Two of these run across a three-seat swing bench, one near the front and one near the back, and carry the sitters. They are identical, so that makes 40,000 a year.

The side frames' inner faces are 1,280 mm apart. An M8 bolt comes through each frame on the rail's axis and needs a thread to screw into. The other rail is parallel, 378 mm away. Between the two run seven cross tubes of 16 mm diameter, at 190 mm pitch about the middle, to be welded to your rail.

Allow for one and a half times the rated load with everyone sitting forward: 2,230 N spread evenly along one rail. It mustn't take a permanent bend. The bench stays out in the rain.

This is a beam 1,280 mm long, and the bending in the middle is 2,230 × 1,280 / 8 = 357 N·m. I choose round S355 tube, 28 × 2.5, with a modulus of 1,174 mm³: 304 MPa, and about 320 where the cross tubes enter, against a yield of 355. A 2 mm wall would already pass 355 before the holes are counted.

The seven holes are 16.25 mm, through one wall only. Each cross tube slips in and stops on the far wall, which sets the distance between the rails for welding without a stop in the jig. The holes face the other rail, so they lie near the height where bending is least.

The ends are sawn square and left open for weld-in M8 inserts. The rail is powder coated after welding, with the threads plugged.

CAD program (CadQuery, mm):

```python
"""Seat rail."""

import cadquery as cq

BENCH_TUBE = (25, 1.2)
SEAT_TUBE = (28, 2.5)
ARM_X, BENCH_R = 677.5, BENCH_TUBE[0] / 2
FRAME_X = ARM_X - 2 * BENCH_R
RAIL_X, RAIL_R = FRAME_X - BENCH_R, SEAT_TUBE[0] / 2
CROSS_TUBES, CROSS_PITCH, CROSS_HOLE = 7, 190, 16.25
CROSS_X = [(k - (CROSS_TUBES - 1) / 2) * CROSS_PITCH for k in range(CROSS_TUBES)]

diameter, wall = SEAT_TUBE
depth = RAIL_R / 2

rail = (
    cq.Workplane("YZ")
    .circle(diameter / 2)
    .circle(diameter / 2 - wall)
    .extrude(RAIL_X, both=True)
)
holes = (
    cq.Workplane("XZ", origin=(0, RAIL_R + 1, 0))
    .pushPoints([(x, 0) for x in CROSS_X])
    .circle(CROSS_HOLE / 2)
    .extrude(depth + 1)
)

result = rail.cut(holes)
```
